Two upright members, 300 a year, join the fork bars of a truck and slide with them along a greased shaft. From the shaft's centre, forward and up in mm, the upper bar fills 20 to 50 and 53 to 128, the lower bar 15 to 50 and −279 to −139. Fork backs pass in front of the bars. Each member holds a bronze bush, 70 outside, gripped over 40 of its length and fed with grease from an M8 nipple on top. The mast's front is 50 behind the shaft, and the frame tilts 4° back and 2° forward. At full load each fork pulls the upper bar forward with 14 kN, 120 above the shaft, and hangs on it with 10 kN. The lower bar leans back on two slide pads, 230 below the shaft, with 54 kN in all, so the shaft pulls each member back with 27 kN.

One thick plate can be both link and bush housing. It is S355, 40 thick to match the bush's grip, plasma-cut. The bush's seat is bored after welding, in line with its partner's, or the shaft would bind.

Stepped pockets take the bars' backs, with 8 mm reliefs in the corners for the bars' edges. The front stays 2 behind the bars' faces, so the forks pass.

The eye's rear edge is 47 from the centre, which keeps about 2 to the mast at full tilt. That leaves walls of 12 behind the bush and 13 in front. The upper bar's pull gives 14 × 120 = 1,680 N m, or 20 kN in each wall: 20,000 / 480 = 42 MPa, plus 10 from the weight. The shaft's 27 kN also bends the wall behind the bush. As a beam 70 long, built in at both ends and evenly loaded, it gets 27,000 × 70 / 24 = 79,000 N mm at its middle, and 79,000 / 960 = 82 MPa. Together that is 134 MPa, and S355 of this thickness yields at 345.

A 6.8 hole runs down from the nipple to the bush.

The model, in build123d:

```python
"""Shift side, seen from the side: x runs forward, y up and z through the plate. The shaft's centre is at TILT_AT, not at the origin."""

import math
from build123d import *

CUT = Mode.SUBTRACT
FORK_X = 1495
FORK_T = 40
BAR_X = FORK_X - FORK_T
BAR_LOW = 76
BAR_TOP = 483
UPPER_BAR, LOWER_BAR = (30, 75), (35, 140)  # thickness, height; the lower one spans the slide pads, which bear 54 kN
TILT_AT = (1405, 355)
TILT_EYE = 47
SHIFT_T = 40
SHIFT_BUSH = 70
NIPPLE_DEEP = 10
GREASE_WAY = 6.8
SHIFT_TOP = 455


def holes(d, spots=((0, 0),)):
    with Locations(*spots):
        Circle(d / 2, mode=CUT)


def outline(*corners, mode=Mode.ADD):
    """A polygon of a sketch; a corner (x, y, r) is rounded."""
    points, runs = [Vector(c[0], c[1]) for c in corners], []
    for k, corner in enumerate(corners):
        here = points[k]
        if len(corner) == 2:
            runs.append([here])
            continue
        back, on = (points[k - 1] - here).normalized(), (points[(k + 1) % len(points)] - here).normalized()
        half, r = math.radians(back.get_angle(on)) / 2, corner[2]
        runs.append([here + back * (r / math.tan(half)), here + (back + on).normalized() * (r / math.sin(half) - r), here + on * (r / math.tan(half))])
    edges = []
    for run, following in zip(runs, runs[1:] + runs[:1]):
        if len(run) == 3:
            edges.append(Edge.make_three_point_arc(*run))
        if (following[0] - run[-1]).length > 1e-6:
            edges.append(Edge.make_line(run[-1], following[0]))
    add(Face(Wire(edges)), mode=mode)


def peg(d, ends, spots=((0, 0),), axis="z", mode=Mode.ADD):
    """Cylinders along an axis between two ends; the spots give the other two coordinates."""
    k = "xyz".index(axis)
    way = [float(i == k) for i in range(3)]
    add([Solid.make_cylinder(d / 2, abs(ends[1] - ends[0]), Plane((*s[:k], min(ends), *s[k:]), z_dir=way)) for s in spots], mode=mode)


def bore(d, ends, spots=((0, 0),), axis="z"):
    peg(d, ends, spots, axis, CUT)


(x, z), under, back = TILT_AT, BAR_X - LOWER_BAR[0], BAR_X - UPPER_BAR[0]
low, high = BAR_LOW + LOWER_BAR[1], BAR_TOP - UPPER_BAR[1]
with BuildPart() as plate:
    with BuildSketch():
        outline((1395, 110, 10), (under, 110), (under, low), (BAR_X - 2, low), (BAR_X - 2, high), (back, high), (back, SHIFT_TOP), (1385, SHIFT_TOP, 10), (x - TILT_EYE, z + 22, 40), (x - TILT_EYE, z - 22, 40), (1395, 250, 60))
        holes(SHIFT_BUSH, [TILT_AT])
        holes(8, [(under + 1, low - 1), (back + 1, high + 1)])  # room for the bars' edges
    extrude(amount=SHIFT_T)
    bore(GREASE_WAY, (z, SHIFT_TOP), [(x, SHIFT_T / 2)], "y")
    bore(8, (SHIFT_TOP - NIPPLE_DEEP, SHIFT_TOP), [(x, SHIFT_T / 2)], "y")

result = plate.part
```
